Needed: the end closure of a welding robot's wrist barrel, which also carries the end of a drive shaft.
- Barrel: 86 mm outside, with a 64 H7 bore 3 mm deep in its end face and four M4 threads on a 74 mm circle.
- Shaft: 6 mm thick, on the barrel's axis, ending 3 mm beyond that face. Its ball bearing, 6 × 13 × 5 mm, is flush with the shaft's end.
- Bearing load: 240 N radial at most, from a bevel gear that needs its shaft held in line.
- A torch cable passes 13 mm in front of the barrel's face and must not touch anything.
- The barrel is full of grease; sealing paste is available for the joint.
- 1,500 a year.

Everything here is round and has to run true to one axis, so I turn the cap from 6061 bar. The spigot and bearing seat are cut together, which keeps the shaft in line with the barrel.

The spigot is 64 mm less 0.03 and 2 mm long, so it can't bottom in the 3 mm bore. The bearing seat is 5 mm deep and starts at the spigot's end, which puts the bearing flush with the shaft. It is 0.01 mm under 13 mm for a light press. At 240 N the seat sees 240 / (13 × 5) = 3.7 MPa, which aluminium takes easily.

Behind the bearing a 10 mm relief, 0.5 mm deep, keeps the turning inner ring and shaft off the cap. That leaves a 1.5 mm skin, so the cap is closed and holds the grease. The flange is 84 mm across and 5 mm thick. With button heads it stands out 7.2 mm, well short of the cable.

The part in FreeCAD (millimetres):

```python
"""Wrist cap."""

import math
import FreeCAD as App
import Part
from FreeCAD import Vector

LEAD_IN = 0.5  # chamfer of the spigot; the bearing's seat has 0.3
SLIP = 0.03  # a spigot is so much under its bore
SNUG = 0.01  # the seat of a pressed bearing or dowel is so much under it
CLEAR = {3: 3.4, 4: 4.5, 5: 5.5, 6: 6.6, 8: 9, 10: 11, 12: 13.5, 16: 18}
UP = Vector(0, 0, 1)


def polar(radius, angle):
    return radius * math.cos(math.radians(angle)), radius * math.sin(math.radians(angle))


def lathe(*profile):
    """A body of revolution about z from (diameter, z); a third number chamfers that corner."""
    points = []
    for before, (d, z, *size), after in zip(profile[-1:] + profile[:-1], profile, profile[1:] + profile[:1]):
        here = Vector(d / 2, 0, z)
        if size:
            points += [here + (Vector(p[0] / 2, 0, p[1]) - here).normalize() * size[0] for p in (before, after)]
        else:
            points.append(here)
    face = Part.Face(Part.makePolygon(points + points[:1]))
    return face.revolve(Vector(0, 0, 0), UP, 360)


CAP_D, CAP_T, CAP_PCD, CAP_PILOT = 84, 5, 74, 64
BEARING_686 = (6, 13, 5)
CAP_BORES = [Part.makeCylinder(CLEAR[4] / 2, CAP_T + 1.5, Vector(*polar(CAP_PCD / 2, angle), -0.5))
             for angle in (45, 135, 225, 315)]

seat = BEARING_686[2] - 2
cap = lathe((0, seat + 0.5), (10, seat + 0.5), (10, seat), (BEARING_686[1] - SNUG, seat), (BEARING_686[1] - SNUG, -2, 0.3), (CAP_PILOT - SLIP, -2, LEAD_IN),
            (CAP_PILOT - SLIP, 0), (CAP_D, 0), (CAP_D, CAP_T, 1.5), (0, CAP_T))
cap = cap.cut(CAP_BORES)

result = cap
Part.show(result)
```
